We need a cover for the upright swivel motor on a robot's turret. Take the swivel axis at the turret's motor floor as origin, x ahead, z up.

The motor is 60 square, centred at x = −51, and reaches z = 139; its plugs are on the front side. The turret's back wall closes the front: it stands at x = 22 on the floor and leans 3° rearward as it rises. The floor is left as cast, flat back to x = −117 and out to y = ±81, with M4 threads at (−18, ±72) and (−108, ±30).

Users want a spare 22 mm socket hole on the right side, closed by a plate with four screws at 26 x 48, and two spare M10 x 1 ports. Dust must stay out. It carries no drive load, only knocks and leaning hands. 1,000 a year.

A four-sided shell, open below and toward the turret, draws straight off a metal core, so I gravity die-cast it in A356. The 4 mm wall stands up to knocks and holds the M3 and M10 threads of the side openings.

It is 132 wide and 150 high. Under the 4 mm roof that leaves 7 above the motor. The back stands at x = −102, well clear of the motor's rear at −81, and the sides have 1° of draft.

The front edge follows the turret wall's lean with a gap of 2, for foam tape 3 thick. The hood has to come off along that lean: lifted straight up, it would run into the wall.

Four lugs, 6 thick, stand outside the shell, where a driver reaches them from above. Their spot faces leave 5 under the screw heads. The rim is faced to sit flat on the floor. The floor is as cast, though, and bare metal on it lets dust through, so the rim is set in a bead of silicone sealant when the hood is fitted, and so is the side plate. Whoever takes either off cuts the bead, and lays a new one afterwards.

The spare ports are at x = 0, 18 ahead of the right front screw. At only 6 from it, a fitting 14 across in the lower port would cover the screw's head; here 7.5 stay free between the two, and the upper port still has almost 12 of wall to the front edge. The seven side openings are cut square to a plane that leans 1°. The wall leans slightly less, so cuts from that plane itself would start up to 0.02 under the wall's face and leave a skin over them in the model; they start 0.1 outside the plane.

The part in CadQuery (millimetres):

```python
"""Hood."""

import math
import cadquery as cq

STOCK = 2  # on cast faces that are machined
CLEAR = {3: 3.4, 4: 4.5, 5: 5.5, 6: 6.6, 8: 9}


def lean(height, angle):
    return height * math.tan(math.radians(angle))


def corners(u0, u1, v0, v1, r):
    """The four circles of a rounded rectangle."""
    return [(u1 - r, v0 + r, r), (u1 - r, v1 - r, r), (u0 + r, v1 - r, r), (u0 + r, v0 + r, r)]


def wrap(z, circles, grow=0):
    """The outline that runs anticlockwise round circles (u, v, r) on their tangents."""
    runs = []
    for (ua, va, ra), (ub, vb, rb) in zip(circles, circles[1:] + circles[:1]):
        out = math.atan2(vb - va, ub - ua) - math.acos((ra - rb) / math.hypot(ub - ua, vb - va))
        du, dv = math.cos(out), math.sin(out)
        ra, rb = ra + grow, rb + grow
        runs.append(((ua + du * ra, va + dv * ra), (ub + du * rb, vb + dv * rb)))
    path = cq.Workplane("XY", origin=(0, 0, z)).moveTo(*runs[0][0])
    for (_, end), (onward, _) in zip(runs, runs[1:] + runs[:1]):
        path = path.lineTo(*end).tangentArcPoint(onward, relative=False)
    return path.close().val()


def drafted(circles, low, high, grow):
    """A solid between two heights whose wrapped outline grows on the way up."""
    return cq.Workplane(obj=cq.Solid.makeLoft([wrap(low, circles), wrap(high, circles, grow)], True))


FLOOR_Z = 145
HOOD_BACK, HOOD_FRONT, HOOD_W, HOOD_TOP, HOOD_R, HOOD_WALL = -102, 22, 132, 295, 20, 4
HOOD_LUGS, HOOD_LUG_R, HOOD_LUG_T = [(-18, -72), (-18, 72), (-108, -30), (-108, 30)], 8, 6
WALL_LEAN = 3
HOOD_PLATE, HOOD_PLUGS = (-83, -47, 30, 88), [(0, 28), (0, 61)]  # x and height on the hood's right side; the plugs stand clear of the front lug's screw
HOOD_GAP = 2
HOOD_EDGE = 16


def dome(inset):
    """The hood's outside, or with an inset its room, with the rim's stock under z = 0."""
    height = HOOD_TOP - FLOOR_Z
    seat = corners(
        HOOD_BACK + inset, HOOD_FRONT + 60 - inset, -HOOD_W / 2 + inset, HOOD_W / 2 - inset, HOOD_R - inset
    )
    body = drafted(seat, -STOCK, height - inset, lean(height, 1) - lean(height - inset, 2))
    return body.faces(">Z").edges().fillet(HOOD_EDGE - inset)


def behind_wall(gap):
    """In side view, all that lies above the rim and behind the turret's leaning back wall."""
    high = HOOD_TOP + 30 - FLOOR_Z
    return (
        cq.Workplane("XZ")
        .polyline([(-200, 0), (HOOD_FRONT - gap, 0), (HOOD_FRONT - gap - lean(high, WALL_LEAN), high), (-200, high)])
        .close()
        .extrude(100, both=True)
    )


# A lug round its screw, pointing along +x, with its root inside the wall
half = HOOD_LUG_R + 2
lug = drafted(
    [(-8, half, 1), (-8, -half, 1), (0, 0, HOOD_LUG_R - 1)], -STOCK, HOOD_LUG_T, -lean(HOOD_LUG_T + STOCK, 2)
)

# The hood is open toward the turret's back wall
hood = dome(0)
for x, y in HOOD_LUGS:
    angle = math.copysign(90, y) if abs(y) > HOOD_W / 2 else 180
    hood = hood.union(lug.rotate((0, 0, 0), (0, 0, 1), angle).translate((x, y, 0)))
hood = hood.intersect(behind_wall(HOOD_GAP)).cut(dome(HOOD_WALL))

# Screw holes with spot faces
hood = (
    hood.copyWorkplane(cq.Workplane("XY", origin=(0, 0, HOOD_LUG_T)))
    .pushPoints(HOOD_LUGS)
    .cboreHole(CLEAR[4], 11, 1)
)

# Plate screws, spare ports and spare socket hole
# cut from 0.1 outside that plane, as the wall leans slightly less
c, s = math.cos(math.radians(89)), math.sin(math.radians(89))
HOOD_SIDE = cq.Plane(
    origin=(0, -HOOD_W / 2 + STOCK * c, -STOCK + STOCK * s), xDir=(1, 0, 0), normal=(0, -s, c)
)
HOOD_PLATE_SCREWS = [(u, v) for u, v, _ in corners(*HOOD_PLATE, 5)]
socket = (sum(HOOD_PLATE[:2]) / 2, sum(HOOD_PLATE[2:]) / 2)
jig = cq.Workplane(HOOD_SIDE).workplane(offset=0.1)
for points, d in ((HOOD_PLATE_SCREWS, 3), (HOOD_PLUGS, 10), ([socket], 22)):
    hood = hood.copyWorkplane(jig).pushPoints(points).hole(d, HOOD_WALL + 0.5)

result = hood
```
